Design a floor robot's carrier; 3.5 kg laden, 150,000 a year. Millimetres from the floor under its centre; x rearward, z up.

- Modules stand at z 18.5.
- Lid: seats at z 64, reached from below, at (−132, ±58), (−60.5, ±66), (20, ±151), (92, ±117).
- Wheel arms: pivots at x −54.3, z 40.6; journal radii 13.7 at y ±100.5 and 4 at ±141.8.
- Wheel housings: (−78, ±126), (43, ±106), (43, ±128).
- Roller housing: (−10.5, −68), (−10.5, 24), (47, −74), (47, 46).
- Side brushes: (−91, ±102.5); screws (−109.5, ±64.5), (−72.5, ±64.5).
- Fan, z 55.5: (−30, 9), (−30, −85), (50, −49.5).
- Main board, z 58.5: (−121, ±29), (−69, ±29).
- Battery, from below: 38 × 70.4 × 37.3 high, centred at x −82.5.
- Caster: 4 mm stem at x −123, thrust at z 30.
- Bumper: 5 mm pins at (−10, ±150.5), moving 4 back and 1.8 sideways.
- Tank: open behind x 61.6, within y ±99; above z 18.8 the tank is wider, to y ±105.
- Bottom cover, its inside at z 12: screws (−121, ±63), (−46, ±52), (53, ±117).
- Battery hatch: screws (−96, ±51.5).
- Roller guard: clips at (−8.5, ±45), (55, ±62).
- Cliff sensors, through the deck: (−148.7, 0), (−61, ±131).
- Obstacle sensors, z 47: (−140, 0), (−115.2, ±78.6), (−33, 149.3).
- Bumper's spring, z 36: (−137, ±10); its light barriers, z 25: (−126, ±71).
- Wheel-drop switches, on the deck: (−50.8, ±110).
- Charging pads: (−123, ±36.5), their flanges' tops at z 12.4.
- Switch panel: on the right (+y), 153.5 from the centre, 67° round from the rear.

So many fixed positions belong in one piece, or their errors add up. I mould it in PC-ABS, which is tough enough for a dropped robot.

The base is a 2.5 mm deck from z 16 to 18.5. Everything grows up or down from it, so the mould opens along z and needs no slides. Ribs under and on the deck stiffen it between its large openings. Most wall roots are rounded by 1 mm.

The lid's towers are cored from below to walls of 1.9 mm. That avoids sink marks, and the screwdriver reaches the seats through the core. The battery bay also opens downward; for the 38 mm pack it is 39.4 mm wide at its mouth and 38.5 mm at its roof.

Thin saddles carry the arm journals from below with 0.15 mm of radial play, so the arms drop in from above. The bumper's slots have slanted flanks, which turn a sideways knock into backward travel on the side that is struck. Short 6 mm bosses locate the wheel housings, side brushes and roller housing before their screws go in.

CAD program (CadQuery, mm):

```python
"""Chassis."""

from math import cos, radians, sin, tan
import cadquery as cq

SIDES = (-1, 1)  # left, right
DRAFT, LEAN = 0.7, 3  # LEAN: of an edge that a step of the parting follows
WALL = 2.5
PILOT, CLEAR, BOSS = 2.3, 3.2, 6.0  # for 2.9 thread-forming screws
PILOT_S = 1.7
HEIGHT = 80
SKIRT_X = 6.7
SKIRT_TOP = 70.5
BUMPER_R = 165
BUMPER_X = -3
BELLY_TOP = 12
DECK_UNDER = 16
DECK = 18.5
PILOT_TOP = 23
DECK_R = 155.5
DECK_REAR_R = 159.8
TOWER_TOP = 64
SKIRT_FOOT = SKIRT_X + (SKIRT_TOP - DECK_UNDER) * tan(radians(LEAN))  # the edge of the gap leans back toward the floor
TOWERS = [(x, s * y) for x, y in ((-132, 58), (-60.5, 66), (20, 151), (92, 117)) for s in SIDES]
COVER_SCREWS = [(x, s * y) for x, y in ((-121, 63), (-46, 52), (53, 117)) for s in SIDES]
BUMP = 4
GUIDE_PIN, GUIDE_PIN_D, SWAY, GUIDE_FLANK = (-10, 150.5), 5, 1.8, 30
BARRIER = (-126, 71)
BARRIER_Z = 25
BARRIER_EAR = 7
LEAF_Z = 36
LEAF_SCREW = (-137, 10)
WHEEL_R = 33
WHEEL_STAGES = ((0.5, 11, 45), (0.6, 12, 48), (0.8, 12, 45))  # module, pinion, wheel
ARM = sum(m * (a + b) / 2 for m, a, b in WHEEL_STAGES)
ARM_TILT = 8
PIVOT_X, PIVOT_Z = -ARM * cos(radians(ARM_TILT)), WHEEL_R + ARM * sin(radians(ARM_TILT))
JOURNAL_R = 13.7
TRUNNION_R = 4
WELL_Y = (101.5, 140.8)
WELL_EARS = [(-78, 126), (43, 106), (43, 128)]
DROP_SWITCH = (PIVOT_X + 3.5, 110)
DROP_BODY = (13.3, 5.3, 6.5)
BRUSH = (-91, 102.5)
BRUSH_EAR = (38, 18.5)
ROLLER_EARS = [(-10.5, -68), (-10.5, 24), (47, -74), (47, 46)]
GUARD_X = (-8.5, 55)
GUARD_CLIPS = [(GUARD_X[0], -45), (GUARD_X[0], 45), (GUARD_X[1], -62), (GUARD_X[1], 62)]
FAN_POSTS = [(-30, 9), (-30, -85), (50, -49.5)]
FAN_POST_TOP = 55.5
CASTER_X = -123
CASTER_WELL_R = 18.5
CASTER_THRUST = 30
CASTER_BOSS_TOP = 42
PAD = (-123, 36.5)
PAD_T = 0.4
PAD_PIN_X = 12.6
PAD_PIN_D = 1.6
BAY_X = (-102.2, -62.8)
BAY_Y = (-35.6, 48)
BAY_TOP = 51.5
HATCH_SCREWS = [(-96, s * 51.5) for s in SIDES]
BATTERY_HEADER = (-93, 42)
PLUG_SLOT = (6.6, 5, 0.6)  # passes a PHR-2 or ZHR-3 plug
PAD_SLOT, DROP_SLOT = (PAD[0], PAD[1] + 6), (-53, 80)
MAIN_Z = 58.5
MAIN_SCREWS = [(x, s * 29) for x in (-121, -69) for s in SIDES]
SENSOR_Z = 47
SENSOR_R = 137
SENSOR_HEADINGS = (0, -35, 35)
SENSORS = [*((BUMPER_X - SENSOR_R * cos(radians(a)), SENSOR_R * sin(radians(a)), 180 - a) for a in SENSOR_HEADINGS), (-33, 149.3, 90)]  # x, y, heading; the last follows walls
CLIFFS, CLIFF_Z, CLIFF_SCREW = [(-148.7, 0, 0), (-61, -131, 0), (-61, 131, 180)], 20.5, 10
PANEL_ANGLE = 67
PANEL_R = 153.5
TANK_X = 61.6
TANK_Y = 105
TANK_FOOT_Y = 99
BAY_FACE = TANK_X - 0.25


def polar(r, angle, centre=(0, 0)):
    return (centre[0] + r * cos(radians(angle)), centre[1] + r * sin(radians(angle)))


def pad(w, h, at=(0, 0)):
    """The limits in x and y of a rectangle about a point."""
    return (at[0] - w / 2, at[0] + w / 2, at[1] - h / 2, at[1] + h / 2)


def blocks(rects, z0, z1, slope=DRAFT):
    """Rectangles (x0, x1, y0, y1) at z0, drawn to z1 and narrowing on the way by their draft."""
    return cq.Workplane().newObject([
        cq.Workplane(origin=((x0 + x1) / 2, (y0 + y1) / 2, z0))
        .rect(abs(x1 - x0), abs(y1 - y0))
        .extrude(z1 - z0, taper=slope)
        .val()
        for x0, x1, y0, y1 in rects
    ])


def rounded_block(x, y, r, z0, z1):
    """A drafted block with rounded corners."""
    outline = cq.Sketch().rect(x[1] - x[0], y[1] - y[0]).vertices().fillet(r)
    return cq.Workplane(origin=(sum(x) / 2, sum(y) / 2, z0)).placeSketch(outline).extrude(z1 - z0, taper=DRAFT)


def cones(d, centres, z0, z1, slope=DRAFT):
    """Round posts or cores of diameter d at z0, narrowing toward z1."""
    h = abs(z1 - z0)
    return cq.Workplane().newObject([
        cq.Solid.makeCone(d / 2, d / 2 - h * tan(radians(slope)), h, cq.Vector(x, y, z0), cq.Vector(0, 0, 1 if z1 > z0 else -1))
        for x, y in centres
    ])


def cylinders(d, centres, z0, z1):
    return cq.Workplane(origin=(0, 0, z0)).pushPoints(centres).circle(d / 2).extrude(z1 - z0)


def slots(w, h, r, centres, z0, z1):
    return cq.Workplane(origin=(0, 0, z0)).pushPoints(centres).rect(w, h).extrude(z1 - z0).edges("|Z").fillet(r)


def opening(*corners):
    """A polygon through the full height; a third number rounds that corner."""
    tool = cq.Workplane().polyline([c[:2] for c in corners]).close().extrude(HEIGHT)
    for c in corners:
        if len(c) > 2:
            tool = tool.edges(cq.selectors.NearestToPointSelector((c[0], c[1], HEIGHT / 2))).fillet(c[2])
    return tool


def turned(*corners):
    """An outline in radius and z, revolved about the upright axis."""
    return cq.Workplane("XZ").polyline(corners).close().revolve(360, (0, 0, 0), (0, 1, 0))


def pilots(d, centres, z, end):
    """Deep cored holes that open at z, with draft."""
    return cones(d + 0.05, centres, z, end, 0.5)


def blend(body, r, *levels):
    """Rounds the sharp inside corners that lie in these levels or rise from them."""
    solid = body.solids().val()

    def inside_corner(edge):
        ends = (edge.startPoint(), edge.endPoint())
        if not any(abs(p.z - z) < 0.01 for p in ends for z in levels):
            return False
        faces = edge.ancestors(solid, "Face").Faces()
        if len(faces) != 2:
            return False
        middle = edge.positionAt(0.5)
        a, b = (face.normalAt(middle) for face in faces)
        return a.cross(b).Length > 0.2 and solid.isInside(middle + (a - b) * 0.005)

    return body.edges().filter(inside_corner).fillet(r)


def posts(body, centres, z0, top, pilot, d=9.6):
    """Posts cored from below, each with a screw boss on top."""
    return (
        body.union(cones(d, centres, z0, top - 7))
        .union(cones(2 * pilot + 1.5, centres, top - 7, top))
        .cut(cones(d - 3.6, centres, DECK_UNDER, top - 9))
        .cut(cylinders(pilot, centres, top - 7.4, top))
    )


def wheel_opening(s, front):
    return opening((front, s * 102, 2), (35.5, s * 102, 2), (35.5, s * 122.5, 2), (28, s * 122.5), (28, s * 140.3, 2), (-51.5, s * 140.3, 2), (-51.5, s * 121.5, 1), (front, s * 121.5))


def guide_slot():
    """The room of a bumper pin. A knock on this side drives the pin back along the slanted flank, while the other pin only slides outward."""
    x, y = GUIDE_PIN
    run = (SWAY - 0.2) / tan(radians(GUIDE_FLANK))
    return (
        cq.Workplane(origin=(0, 0, DECK_UNDER))
        .polyline([(x + dx, y + dy) for dx, dy in ((0, -0.2), (run, -SWAY), (BUMP, -SWAY), (BUMP, SWAY), (0, SWAY))])
        .close()
        .offset2D(GUIDE_PIN_D / 2, "arc")
        .extrude(DECK - DECK_UNDER)
    )


def roller_opening(x0, x1):
    return opening((x0, -97, 2), (x1, -97, 2), (x1, 97, 2), (-24, 97, 2), (-24, 78.3, 2), (x0, 78.3))


def brush_points(points):
    """Points of the side brush's case, on both sides of the chassis."""
    return [(BRUSH[0] + y, s * (BRUSH[1] - x)) for s in SIDES for x, y in points]


def both(points):
    return [(x, s * y) for s in SIDES for x, y in points]


CLIFF_BOSSES = [polar(CLIFF_SCREW, 90 + a, (x, y)) for x, y, a in CLIFFS]
BRUSH_EARS = brush_points(both([BRUSH_EAR]))
PAD_PINS = both([(PAD[0] + s * PAD_PIN_X, PAD[1]) for s in SIDES])
BARRIER_BOSSES = both([(BARRIER[0] + BARRIER_EAR, BARRIER[1])])
SADDLES = ((WELL_Y[0] - 1, JOURNAL_R), (WELL_Y[1] + 1, TRUNNION_R))  # y, radius of the arm's journal

# The deck that carries every module
deck = (
    cq.Workplane().circle(DECK_R).extrude(HEIGHT)
    .union(cq.Workplane().circle(DECK_REAR_R).extrude(HEIGHT).intersect(blocks([(-25, 200, -200, 200)], 0, HEIGHT, 0)))
    .union(cylinders(9.4, [c[:2] for c in SENSORS[3:]], 0, HEIGHT))
    .cut(blocks([(BAY_FACE + 0.05, 200, -TANK_FOOT_Y - 0.4, TANK_FOOT_Y + 0.4)], 0, HEIGHT, 0))
    .cut(roller_opening(-5.7, 42.3))
)
for s in SIDES:
    deck = deck.cut(wheel_opening(s, -42.5))

body = cylinders(2 * BUMPER_R, [(0, 0)], DECK_UNDER, DECK)
# Front wall
front = turned((152.5, DECK), (DECK_R - 0.2, DECK), (DECK_R - 0.7, 68), (153, 68))
for s in SIDES:
    for y0, y1, top in ((18, 104, 26), (42, 64, 38), (78, 104, 38), (52, 62, 67)):
        body = body.union(front.intersect(blocks([(-160, -117, s * y0, s * y1)], DECK, top)))
# Rim walls that back the skirt, and walls of the tank's bay, open in the middle for the two air mouths
narrowing = (TOWER_TOP - DECK) * tan(radians(DRAFT))
rim = turned(
    (DECK_REAR_R - 3.1, DECK),
    (DECK_REAR_R - 0.2, DECK),
    (DECK_REAR_R - 0.2 - narrowing, TOWER_TOP),
    (DECK_REAR_R - 3.1 + narrowing, TOWER_TOP),
)
for s in SIDES:
    bay = [(BAY_FACE - 3, BAY_FACE, s * 43, s * 108.2), (BAY_FACE - 3, 117, s * TANK_Y, s * 108.2)]
    body = body.union(blocks(bay, DECK, TOWER_TOP))
    for x0, x1 in ((SKIRT_FOOT, 32), (92, 117)):
        body = body.union(rim.intersect(blocks([(x0, x1, s * 106, s * 170)], DECK, TOWER_TOP)))
# Battery bay, open below
body = body.union(rounded_block((BAY_X[0] - 2.3, BAY_X[1] + 2.3), (BAY_Y[0] - 2.3, BAY_Y[1] + 2.3), 4, DECK, BAY_TOP + WALL))
body = body.cut(rounded_block(BAY_X, BAY_Y, 2, DECK_UNDER, BAY_TOP))
body = body.union(blocks([(-74, BAY_X[1] + 1, 35.6, 37.6)], BAY_TOP, 30))
# Towers for the top shell's screws, and posts for fan and boards
body = body.union(cones(11.6, TOWERS, DECK, TOWER_TOP))
body = posts(body, FAN_POSTS, DECK, FAN_POST_TOP, PILOT)
body = posts(body, MAIN_SCREWS[:2], DECK, MAIN_Z, PILOT_S)
body = posts(body, [c[:2] for c in SENSORS[1:]], DECK, SENSOR_Z, PILOT_S, 9)
body = body.union(blocks([pad(2, 13, c) for c in both([BARRIER])], DECK, BARRIER_Z))
# Stiffening ribs under and on the deck
under = [(x, x + 1.8, -w, w) for x, w in ((-52, 44), (-38, 96), (-25, 76), (-16, 76))]
under += [(-52, -15, y - 0.9, y + 0.9) for y in (-38, -15, 15, 38)]
body = body.union(blocks(under, DECK_UNDER, BELLY_TOP + 0.1))
upper = [(-61.5, x, y - 1, y + 1) for x, y in ((-8, -6), (-16, 17), (-8, 34))]
upper += [(-48, -8, y - 1, y + 1) for y in (-75, -57.5, 54, 70)]
upper += [(x - 1, x + 1, y0, y1) for x in (-47, -20) for y0, y1 in ((-76, -57), (-6, 71))]
body = body.union(blocks(upper, DECK, 25))
# Walls, posts and ribs are blended into the deck, which is then cut to its outline
body = blend(body, 1, DECK_UNDER, DECK, BAY_TOP)
body = body.intersect(deck)
body = body.cut(cones(7.8, TOWERS, DECK_UNDER, TOWER_TOP - WALL))
body = body.cut(cylinders(CLEAR, TOWERS, TOWER_TOP - 3, TOWER_TOP))
# Caster well, open below, between two ribs
caster = [(CASTER_X, 0)]
body = (
    body.union(blocks([(-120, -104, s * 21, s * 23) for s in SIDES], DECK, 25))
    .union(cones(2 * CASTER_WELL_R + 4.2, caster, DECK, 27.5))
    .union(cones(13.6, caster, 27.5, CASTER_THRUST + WALL))
    .union(cones(9, caster, CASTER_THRUST + WALL, CASTER_BOSS_TOP))
    .cut(cones(2 * CASTER_WELL_R, caster, DECK_UNDER, 25))
    .cut(cones(9.4, caster, 25, CASTER_THRUST))
    .cut(cylinders(4.15, caster, 20, CASTER_BOSS_TOP))
    .cut(cones(4.15 + 2 * 0.4, caster, CASTER_THRUST, CASTER_THRUST + 0.6, 45))  # lead-in chamfer
)
# Saddles of the wheel arms and pockets of the drop switches
for s in SIDES:
    for y, r in SADDLES:
        at, top = (PIVOT_X, s * y), PIVOT_Z - 0.55 * r
        saddle = blocks([pad(2 * r + 1, 9, at)], DECK, top, LEAN).intersect(blocks([pad(60, 2.2, at)], DECK, top))
        journal = cq.Workplane("XZ", origin=(PIVOT_X, s * y + 2, PIVOT_Z)).circle(r + 0.15).extrude(4)
        body = body.union(saddle).cut(journal)
    at = (DROP_SWITCH[0], s * DROP_SWITCH[1])
    pocket = slots(DROP_BODY[0] + 2.8, DROP_BODY[1] + 2.8, 1, [at], DECK, DECK + 3)
    body = body.union(pocket.cut(blocks([pad(DROP_BODY[0] - 0.04, DROP_BODY[1] - 0.04, at)], DECK, DECK + 3, 0)))
# Bosses for boards, spring, light barriers and hatch
for centres, z0, z1 in (
    (MAIN_SCREWS[2:], BAY_TOP + WALL, MAIN_Z),
    ([SENSORS[0][:2]], 27.5, SENSOR_Z),
    (both([LEAF_SCREW]), 27.5, LEAF_Z),
    (BARRIER_BOSSES, DECK, BARRIER_Z),
    (CLIFF_BOSSES, DECK, CLIFF_Z),
    (CLIFF_BOSSES, DECK_UNDER, 14.8),
    (HATCH_SCREWS, DECK, 23),
):
    body = body.union(cones(4.8, centres, z0, z1))
for centres, z0, z1 in (
    (MAIN_SCREWS[2:], 52.6, MAIN_Z),
    ([SENSORS[0][:2]], SENSOR_Z - 6.5, SENSOR_Z),
    (both([LEAF_SCREW]), LEAF_Z - 7, LEAF_Z),
    (CLIFF_BOSSES + HATCH_SCREWS, 14, BARRIER_Z),
):
    body = body.cut(cylinders(PILOT_S, centres, z0, z1))
body = body.cut(pilots(PILOT_S, BARRIER_BOSSES, BARRIER_Z, DECK_UNDER))
# Two T posts take the push on the switch panel
for s in SIDES:
    tee = [pad(2.2, 6, (PANEL_R - 1.15, s * 21)), pad(7, 2.2, (PANEL_R - 4, s * 21))]
    body = body.union(blocks(tee, DECK, 48, 0.55).rotate((0, 0, 0), (0, 0, 1), PANEL_ANGLE))
# Bosses under the modules' ears and over the bottom cover's screws
seats = both(WELL_EARS) + BRUSH_EARS + ROLLER_EARS
body = (
    body.union(cones(BOSS, seats, DECK, PILOT_TOP))
    .union(cones(BOSS, COVER_SCREWS, DECK, 24.5))
    .cut(cylinders(PILOT, seats, DECK_UNDER, PILOT_TOP))
    .cut(pilots(PILOT, COVER_SCREWS, DECK_UNDER, 25))
)
# Ribs behind the charging pads' flanges, each with a pin that the pad is pushed on
body = body.union(blocks([pad(2.2, 16, c) for c in PAD_PINS], DECK_UNDER, BELLY_TOP + PAD_T))
body = body.union(cylinders(PAD_PIN_D + 0.04, PAD_PINS, BELLY_TOP - 0.6, BELLY_TOP + PAD_T))
# Openings: brush shafts, cliff holders, bumper guides, guard clips, leads with their plugs
clips = [(x + (-0.2 if x < 0 else -3.5), x + (4 if x < 0 else 0.2), y - 5.5, y + 5.5) for x, y in GUARD_CLIPS]
body = (
    body.cut(cylinders(12.4, both([BRUSH]), DECK_UNDER, DECK))
    .cut(slots(8.2 - 0.04, 12.8 - 0.04, 1.5, [c[:2] for c in CLIFFS], DECK_UNDER, DECK))
    .cut(guide_slot())
    .cut(guide_slot().mirror("XZ"))
    .cut(blocks(clips, DECK_UNDER, DECK, 0))
    .cut(blocks([pad(11.6, 4.7, c) for c in both([DROP_SWITCH])], DECK_UNDER, DECK, 0))
    .cut(slots(*PLUG_SLOT, both([PAD_SLOT, DROP_SLOT]), DECK_UNDER, DECK))
    .cut(slots(13, 11.2, 0.6, [(BATTERY_HEADER[0], BATTERY_HEADER[1] - 0.6)], BAY_TOP, BAY_TOP + WALL))
)

result = body
```
